- Holds a ball-spline nut in a lifter's housing, so that the shaft can slide but not turn. An arm hangs on that shaft and carries a wafer 174 mm off its axis, so play in angle counts.
- Datum: the housing's shoulder. z runs away from it; angles start at the nut's key, anticlockwise seen from the joint ring.
- Nut: 21 mm x 33, starting at z = 0, with a key 3 x 3 x 13 at mid-length, sunk 1.5 in the nut.
- Housing: 42 mm bore. A joint ring closes it at z = 42.5. A 4 mm slot at 130.5°, open toward the ring, starts at z = 36.5 and reaches 25 mm radius. A hole for an M3 screw stands at 175.5°, z = 7.5.
- A 5 mm rod slides past, 16.5 off the axis at -94.5°.
- A 13 mm coupling on the shaft's end enters the holder from the joint ring's side at the top of the lift, as far as z = 34.
- Load: 0.8 N m of tilting. In air, greased.
- 300 needed yearly.

The seat and the outside must run true to each other, so I turn both in one chucking from 6061 bar. The length is 42.3 mm, which leaves 0.2 under the joint ring.

The nut rests against a lip with a 16 mm bore, which clears the coupling by 1.5 all round. A screw just ahead of the key stops it from coming back out. The keyway is broached right through, lip included. A key alone leaves play: 0.02 mm at 10.5 mm radius is 0.1°, or 0.33 mm at the wafer's centre. So an M3 set screw presses on the key and holds the nut against its bore. It is tightened lightly, to spare the nut.

A 4 mm dowel stands out 2 mm into the housing's slot and sets the angle. The M3 thread at 175.5° lets a screw draw the holder against the housing's bore. The sliding rod gets a 6 mm hole, 0.5 mm clear all round.

The model, in CadQuery:

```python
"""Guide holder. Its keyway lies toward +X."""

import math
import cadquery as cq

SLIP = 0.04
PRESS = 0.03
EDGE = 0.5
PITCH = {2: 0.4, 2.5: 0.45, 3: 0.5, 4: 0.7, 5: 0.8, 6: 1}  # ISO 261 coarse
COUNTERBORE = {3: 6, 4: 7.5}
POINT = 0.3  # height of a drill's point, in diameters
KEY_FIT = 0.01  # play of a key or pin in its slot
ARM_TURN, CLAMP_ANGLE = -7.5, 192  # two angles of the lifter's arm; only their sum counts here
GUIDE_TURN = ARM_TURN + CLAMP_ANGLE  # the nut's key, as an angle in the housing
HOUSING_L = 114
HOLDER_D, HOLDER_AT = 42, 65.5
DOWEL_D = 4
SIDE_SCREW_AT = 73
SIDE_THREAD_L = 7
CLOCK_ANGLE = 315
CLOCK_R = 23
CLOCK_AT = 104.5
CLOCK_PIN_L = 10
NUT_D = 21
NUT_L = 33
NUT_KEY_W = 3
NUT_KEY_L = 13
KEYWAY_R = 12.2
KEY_STOP_Z = (NUT_L - NUT_KEY_L - 3) / 2 - 0.1
KEY_STOP_SINK = 4.3
KEY_CLAMP_Z = NUT_L / 2
JOINT_PILOT_L = 6
JOINT_AT = HOUSING_L - JOINT_PILOT_L
HOLDER_L, HOLDER_LIP_D = JOINT_AT - HOLDER_AT - 0.2, 16  # shut in between the housing's shoulder and the joint ring
CLOCK_HOLE_L = HOLDER_D / 2 - CLOCK_R + CLOCK_PIN_L
TAIL_Y = 16.5
TAIL_WAY_D = 6


def polar(r, angle, centre=(0, 0)):
    return centre[0] + r * math.cos(math.radians(angle)), centre[1] + r * math.sin(math.radians(angle))


def drill_depth(d, thread_l):
    """How deep the tap drill's full diameter goes under a blind thread."""
    return thread_l + 1.6 * PITCH[d]


def tapped(d, thread_l):
    """The room of a blind tapped hole, going down from z = 0."""
    drill_d, depth = d - PITCH[d], drill_depth(d, thread_l)
    return (
        cq.Workplane("XZ")
        .polyline([
            (0, 0),
            (d / 2, 0),
            (d / 2, -thread_l),
            (drill_d / 2, -thread_l),
            (drill_d / 2, -depth),
            (0, -depth - POINT * drill_d),
        ])
        .close()
        .revolve(360, (0, 0), (0, 1))
    )


def radial_hole(d, depth, z):
    """The room of a flat-ended hole going in from the holder's skin at +X."""
    return cq.Workplane("YZ", origin=(HOLDER_D / 2, 0, z)).circle(d / 2).extrude(-depth)


TAIL_PLACE = polar(TAIL_Y, 90 - GUIDE_TURN)  # the sliding rod's hole; the holder's X lies at GUIDE_TURN in the housing

holder = (
    cq.Workplane("XY")
    .circle((HOLDER_D - SLIP) / 2)
    .circle(HOLDER_LIP_D / 2)
    .extrude(HOLDER_L)
    .cut(cq.Workplane("XY").circle(NUT_D / 2).extrude(NUT_L))
    .faces("<Z").edges(cq.selectors.RadiusNthSelector(-1)).chamfer(0.3)
    .faces("<Z").edges(cq.selectors.RadiusNthSelector(0)).chamfer(EDGE)
    .faces(">Z").edges(cq.selectors.RadiusNthSelector(-1)).chamfer(EDGE)
    .faces(">Z").edges(cq.selectors.RadiusNthSelector(0)).chamfer(0.3)
)

keyway = cq.Workplane("XY").box(KEYWAY_R, NUT_KEY_W + KEY_FIT, HOLDER_L, centered=(False, True, False))
tail_way = cq.Workplane("XY").moveTo(*TAIL_PLACE).circle(TAIL_WAY_D / 2).extrude(HOLDER_L)
key_stop = radial_hole(3, HOLDER_D / 2, KEY_STOP_Z).union(radial_hole(COUNTERBORE[3], KEY_STOP_SINK, KEY_STOP_Z))
key_clamp = radial_hole(3, HOLDER_D / 2, KEY_CLAMP_Z)
side_screw = (
    tapped(3, SIDE_THREAD_L)
    .rotate((0, 0, 0), (0, 1, 0), 90)
    .translate((HOLDER_D / 2, 0, SIDE_SCREW_AT - HOLDER_AT))
    .rotate((0, 0, 0), (0, 0, 1), -GUIDE_TURN)
)
clock_hole = radial_hole(DOWEL_D - PRESS, CLOCK_HOLE_L, CLOCK_AT - HOLDER_AT).rotate(
    (0, 0, 0), (0, 0, 1), CLOCK_ANGLE - GUIDE_TURN
)

result = (
    holder.cut(keyway)
    .cut(tail_way)
    .cut(key_stop)
    .cut(key_clamp)
    .cut(side_screw)
    .cut(clock_hole)
)
```
